- The clear middle of a lunch box lid. It shows the food, holds the seal, and bears a leaning hand of 100 N.
- Datum: the lid's edge, 223 x 158 mm, corners R49; insets inward, heights from the table, in mm.
- Frame above: underside at 65 from inset 2.5 to 15.5, top at 67.5. Six barbs, 12 long, on its springy skirt hold the plate from below. Their 45 degree backs pass through inset 3.6 at height 63 and end at inset 4.1.
- Seal: body between insets 5.8 and 9.1, back at 62.5, with a small grip rib on each side. Its lip leaves the inner side below 59.5. It is pulled out for washing.
- Steel tray below: top face at 57.5, from inset 5 inward. The seal must not be crushed.
- Food contact, 70 °C, low cost.
- Yearly need: 200,000.

Clear, cheap and safe at 70 °C leads to SAN, injection moulded in a polished cavity with a 2 mm wall. SAN is brittle, so nothing on this piece flexes. Its edge, at inset 3.1 mm, is plain with a 0.5 mm bevel on which the barbs bear, and has 0.6 mm of play to the frame.

The ledge lies flat under the frame. Inside the frame's opening the plate steps up to a border at 67 mm, and the centre panel stands 1.5 mm higher.

Two 1.2 mm ribs, thinner than the wall, form a channel 3.5 mm wide for the seal. The inner rib is short and ends at 60 mm, which leaves the lip free. The outer one runs down to 57.7 mm, 0.2 mm above the tray. When a hand leans on the lid, this rib lands on the steel and spares the seal. The wide edge gate is hidden by the frame.

CAD program (CadQuery, mm):

```python
"""Window."""

import cadquery as cq

LENGTH, WIDTH, CORNER = 223, 158, 49
ROOT = 0.5
TRAY_TOP = 57.5
FRAME_WIDTH = 15.5
FRAME_TOP = 67.5
FRAME_WALL = 2.5
LEDGE_TOP = FRAME_TOP - FRAME_WALL
SKIRT_INSET = 2.5  # the skirt's inner face, under the top
BORDER_TOP, PANEL_INSET, PANEL_RISE, LID_WALL = 67, 23, 1.5, 2
WINDOW_PLAY, WINDOW_ROUND, WINDOW_BEVEL = 0.6, 0.5, 0.5  # a side, for the frame's shrinkage and for frost
CHANNEL_INSET, CHANNEL_WIDTH, CHANNEL_DEPTH, CHANNEL_RIB, CHANNEL_TOP = 5.7, 3.5, 2.5, 1.2, 62.5  # channel for the gasket
STOP_GAP = 0.2  # the channel's outer rib stands so far above the tray, and stops the lid
WINDOW_INSET, LEDGE_BOTTOM = SKIRT_INSET + WINDOW_PLAY, LEDGE_TOP - LID_WALL
SECTION = cq.Workplane("YZ", origin=(0, -WIDTH / 2, 0))  # sections of the rings are drawn as (inset, height)
OUTLINE = (
    cq.Workplane("XY")
    .moveTo(0, -WIDTH / 2)
    .lineTo(LENGTH / 2 - CORNER, -WIDTH / 2)
    .tangentArcPoint((CORNER, CORNER))
    .lineTo(LENGTH / 2, WIDTH / 2 - CORNER)
    .tangentArcPoint((-CORNER, CORNER))
    .lineTo(CORNER - LENGTH / 2, WIDTH / 2)
    .tangentArcPoint((-CORNER, -CORNER))
    .lineTo(-LENGTH / 2, CORNER - WIDTH / 2)
    .tangentArcPoint((CORNER, -CORNER))
    .close()
)


def profile(*corners):
    """A closed section through corners (x, y) or (x, y, radius)."""
    points = [corner[:2] for corner in corners]
    sketch = cq.Sketch().polygon(points + points[:1])
    for x, y, radius in (corner for corner in corners if len(corner) == 3):
        sketch = sketch.reset().vertices(cq.selectors.NearestToPointSelector((x, y, 0))).fillet(radius)
    return sketch.reset()


border, panel, middle = BORDER_TOP - LID_WALL, BORDER_TOP + PANEL_RISE, PANEL_INSET + 3 * LID_WALL
riser, channel_in = FRAME_WIDTH + WINDOW_PLAY, CHANNEL_INSET + CHANNEL_WIDTH
stop, short = TRAY_TOP + STOP_GAP, CHANNEL_TOP - CHANNEL_DEPTH

# ledge, border, step to the raised panel, and the channel below
section = profile(
    (WINDOW_INSET + WINDOW_BEVEL, LEDGE_BOTTOM), (WINDOW_INSET, LEDGE_BOTTOM + WINDOW_BEVEL),
    (WINDOW_INSET, LEDGE_TOP, WINDOW_ROUND), (riser, LEDGE_TOP, ROOT), (riser + 0.1, BORDER_TOP, 1),
    (PANEL_INSET - 0.3, BORDER_TOP, ROOT), (PANEL_INSET + 0.3, panel, 1),
    (middle, panel), (middle, panel - LID_WALL),
    (PANEL_INSET + LID_WALL, panel - LID_WALL, ROOT), (PANEL_INSET + 1.2, border, 1.2),
    (riser + LID_WALL, border, ROOT), (riser + LID_WALL - 0.4, LEDGE_BOTTOM, 1.5),
    (channel_in + CHANNEL_RIB + 0.1, LEDGE_BOTTOM, ROOT), (channel_in + CHANNEL_RIB, short, 0.3),
    (channel_in + 0.05, short, 0.3), (channel_in, CHANNEL_TOP, ROOT),
    (CHANNEL_INSET, CHANNEL_TOP, ROOT), (CHANNEL_INSET - 0.05, stop, 0.3),
    (CHANNEL_INSET - CHANNEL_RIB + 0.05, stop, 0.3), (CHANNEL_INSET - CHANNEL_RIB - 0.05, LEDGE_BOTTOM, ROOT),
)
window = SECTION.placeSketch(section).sweep(OUTLINE)

raised_panel = (
    cq.Workplane("XY")
    .workplane(offset=panel)
    .rect(LENGTH - 2 * middle, WIDTH - 2 * middle)
    .extrude(-LID_WALL)
    .edges("|Z")
    .fillet(CORNER - middle)
)

result = window.union(raised_panel)
```
